- Body of a floating brake that locks a hand-turned tool.
- Datum: the disc's mid-plane, z = 0, on the pads' axis; x points away from the disc's centre.
- Disc: 6 mm thick, its rim at x = 22 mm.
- Two round pads, 35.8 mm across and 9 mm thick, each with an M10 stud. The lower one is fixed, the upper one moves.
- The spring brake cylinder above is 75.5 mm square, with screws for M6 threads on a 56.5 mm square. Its rod stands out 14 mm when air has drawn it in, and must lift the pad by 2 mm.
- It pushes with 1,300 N; braking drags the pads with 1,040 N in all.
- The body slides along z on two 17.9 mm pins at x = 52, y = ±24.
- The pins rise 54 mm from a bracket at z = -26, and the body needs 1 mm of float above it.
- Needed: 60 a year, light, for an indoor shop.

The body is a C round the disc's rim. At 60 a year a casting pattern wouldn't pay, so it is milled from a block of 6061-T6, 104 × 76 × 53 mm, in three set-ups and anodised.

The heights follow from the stack. Half the disc, 2 mm of lift, the 9 mm pad and the 14 mm rod put the cylinder's seat at z = 28. The body ends at z = -25, which leaves the 1 mm of float on the pins.

The slot is 19 mm high with a round end, 6.5 mm clear of the rim at its deepest. The moving pad slides in a 36 mm bore, 21 mm deep, so drag goes into the body and not into the cylinder's rod. The fixed pad screws into the lower jaw. That jaw is 13 mm thick: 1,300 N at 19 mm gives about 12 MPa. Two 18 mm bores run on the pins.

The model, in CadQuery:

```python
"""Swivel caliper."""

import math
import cadquery as cq

PITCH = {5: 0.8, 6: 1, 8: 1.25, 10: 1.5, 12: 1.75, 16: 2, 20: 2.5}
CYLINDER_SIDE = 75.5  # ISO 21287
CYLINDER_HOLES = 56.5
CYLINDER_SCREW = 8
LOW = -25
DISC_T = 6
PAD_D = 36
PAD_H = 9
CALIPER_TOP = 28
THROAT = 25
SLIDE_D = 18
SLIDE_EDGE = 14
SIDES = (-1, 1)


def tap_drill(d):
    core = d - PITCH[d]
    return round(core + 0.01, 1) if core <= 13 else round(core * 2) / 2


def tapped(d, depth):
    """A blind thread, drilled three pitches deeper."""
    core, floor = tap_drill(d), depth + 3 * PITCH[d]
    return (
        cq.Workplane("XZ")
        .polyline([
            (0, 0),
            (d / 2, 0),
            (d / 2, -depth),
            (core / 2, -depth),
            (core / 2, -floor),
            (0, -floor - 0.3 * core),
        ])
        .close()
        .revolve(360, (0, 0), (0, 1))
    )


half, anvil, roof = math.ceil(CYLINDER_SIDE / 2), -DISC_T / 2 - PAD_H, DISC_T + 1
back = half + 2 * SLIDE_EDGE
slide_spots = [(half + SLIDE_EDGE, side * (half - SLIDE_EDGE)) for side in SIDES]

throat = (
    cq.Workplane("XZ")
    .center(-half, (anvil + roof) / 2)
    .slot2D(2 * (half + THROAT - 6) + roof - anvil, roof - anvil)
    .extrude(half, both=True)
)

body = (
    cq.Workplane("XY", origin=(-half, -half, LOW))
    .box(half + back, 2 * half, CALIPER_TOP - LOW, centered=False)
    .cut(throat)
    .cut(cq.Workplane("XY").circle(PAD_D / 2).extrude(CALIPER_TOP))  # guides the moving pad
    .cut(cq.Workplane("XY").circle(10 / 2).extrude(LOW))
    .copyWorkplane(cq.Workplane("XY", origin=(0, 0, CALIPER_TOP)))
    .pushPoints(slide_spots)
    .hole(SLIDE_D)
)

thread = tapped(CYLINDER_SCREW - 2, 14)
for a in SIDES:
    for b in SIDES:
        body = body.cut(thread.translate((a * CYLINDER_HOLES / 2, b * CYLINDER_HOLES / 2, CALIPER_TOP)))

result = body
```
